- The ground runner of a drone's T-shaped leg, lying fore and aft.
- Its middle is clamped in a leg joint 44 mm long, bored 12.3 mm.
- Each end carries a foam foot 97 mm long, moulded for a 12 mm tube, between two rings of 12.4 mm bore and 1.5 mm thickness. The outer ends of the feet must lie at least 150 mm from the leg's middle, for a steady stance.
- Worst load: the aircraft touches down on one end of its skids, with 171 N upward at the tip.
- Carried and gripped by hand; wet grass and gravel.
- Low mass is wanted.
- Make 200 a year.

A straight round bar that is gripped in the middle and loaded at its tips is best as a tube. The feet and rings fix its outside at 12 mm.

At 320 mm long, it reaches 160 mm each way. That leaves 138 mm free beyond the joint, so 171 N gives 23.6 N m at the joint's edge. With a 0.8 mm wall the section modulus is 74 mm³ and the stress 320 MPa. 6061-T6, which yields at about 240, would bend. 7075-T6 yields near 500 and keeps the thin wall.

Drawn tube needs only sawing, facing and, last, anodising, since bare 7075 pits in wet grass. Both ends are chamfered, 0.3 mm outside and 0.2 mm inside. The outer chamfer leads the tight foam feet on, and neither edge cuts a hand. No hole weakens the tube, since the joint clamps it.

The model, in FreeCAD:

```python
"""Skid. The origin is at one end, z along the tube; the leg's middle is at half its length."""

import FreeCAD as App
import Part
from FreeCAD import Vector

END_CHAMFER, BORE_CHAMFER = 0.3, 0.2           # outside and inside, on the tube ends that a hand meets
SKID_D, SKID_WALL, SKID_L = 12, 0.8, 320


def tube(d, wall, length):
    outside = Part.makeCylinder(d / 2, length)
    bore = Part.makeCylinder(d / 2 - wall, length)
    return outside.cut(bore)


d = SKID_D
wall = SKID_WALL
length = SKID_L

part = tube(d, wall, length)
for radius, size in ((d / 2, END_CHAMFER), (d / 2 - wall, BORE_CHAMFER)):
    edges = [e for e in part.Edges
             if isinstance(e.Curve, Part.Circle) and abs(e.Curve.Radius - radius) < 1e-4]
    part = part.makeChamfer(size, edges)

result = part
Part.show(result)
```
